- Carries one side of a tilting launcher head on a thin ball bearing.
- Bearing: 6805, 25 x 37 x 7 mm, fitted from the outer side. Only its outer ring may touch this part.
- Datum: the tilt axis; y negative toward the muzzle, z up.
- Above: the head's flat plate, underside at z = 22, with two M4 screws coming down at y = -25 and -36.
- Along the axis it may take 10 mm: a printed ball guide lies on its inner side and the axle's shoulder on its outer side.
- The axle is 25 mm across and ends 0.5 mm short of the inner side.
- Load: a 1.3 kg head; with 3 g at an end stop, under 40 N.
- Four a year, for two robots.

With 10 mm of width, a 7 mm bearing leaves 3 mm for a lip to stop it. I bore the seat to 37 mm from the outer side and the lip to 34 mm, so it holds the outer ring and stays clear of the inner one.

The plate is only 22 mm above the axis, and the seat reaches up to 18.5 mm. That leaves 3.5 mm over the bearing, too little for a thread. So the block has a nose that runs forward to y = -42, and the two M4 threads go down into it, 8.5 mm deep. They sit in the middle of the 10 mm thickness with 3 mm of metal on each side.

The seat and the mounting face must be true to each other, so I mill the block from 6061-T6. Corners that carry nothing are cut off. The load is small; the seat's accuracy sets the process.

The part in CadQuery (millimetres):

```python
"""Bearing block. Holds the trunnion's bearing under the launch plate.

x is the brief's y and y is its z; z runs outward along the tilt axis, from 0 at the block's inner side.
"""

import cadquery as cq

PITCH = {2.5: 0.45, 3: 0.5, 4: 0.7, 5: 0.8, 6: 1.0}
EDGE_R = 3
LEAD_IN = 0.5
TRUNNION_BEARING = (25, 37, 7, 28.8)  # 6805
HEAD_Z = 22
BEARING_BLOCK_X, BEARING_BLOCK_SCREWS_Y, BEARING_BLOCK_NOSE, BEARING_BLOCK_R = (38, 48), (-36, -25), -42, 22


def tap_drill_depth(size, depth):
    return depth + 3 * PITCH[size]


def tapped(plane, points, size, depth):
    """Blind tapped holes, with the tap drill's run-on."""
    holes = plane.pushPoints(points).circle(size / 2).extrude(depth)
    drills = plane.pushPoints(points).circle((size - PITCH[size]) / 2).extrude(tap_drill_depth(size, depth))
    return holes.union(drills)


def turned(section):
    """Revolves a half section of (diameter, z) about z."""
    return cq.Workplane("XZ").polyline([(d / 2, z) for d, z in section]).close().revolve(360, (0, 0, 0), (0, 1, 0))


def bearing_seat(bearing, top, lip_bore):
    """A seat from the face at top, with a lead-in and a lip that touches the outer ring only."""
    d, floor = bearing[1], top - bearing[2]
    return turned([(0, -1), (lip_bore, -1), (lip_bore, floor), (d, floor), (d, top - LEAD_IN), (d + 2 * LEAD_IN, top), (0, top)])


TRUNNION_LIP = 34
BEARING_BLOCK_T = BEARING_BLOCK_X[1] - BEARING_BLOCK_X[0]
HEAD_THREAD = 8.5
BEARING_BLOCK_TAPS = [(y, BEARING_BLOCK_T / 2) for y in BEARING_BLOCK_SCREWS_Y]

r = BEARING_BLOCK_R
block = (
    cq.Workplane("XY")
    .polyline([(9, HEAD_Z), (r, 9), (r, -9), (9, -r), (-11, -r), (BEARING_BLOCK_NOSE, 7), (BEARING_BLOCK_NOSE, HEAD_Z)])
    .close()
    .extrude(BEARING_BLOCK_T)
    .edges("|Z")
    .fillet(EDGE_R)
    .cut(bearing_seat(TRUNNION_BEARING, BEARING_BLOCK_T, TRUNNION_LIP))
    .cut(tapped(cq.Workplane("XZ", origin=(0, HEAD_Z, 0)), BEARING_BLOCK_TAPS, 4, HEAD_THREAD))
)

result = block
```
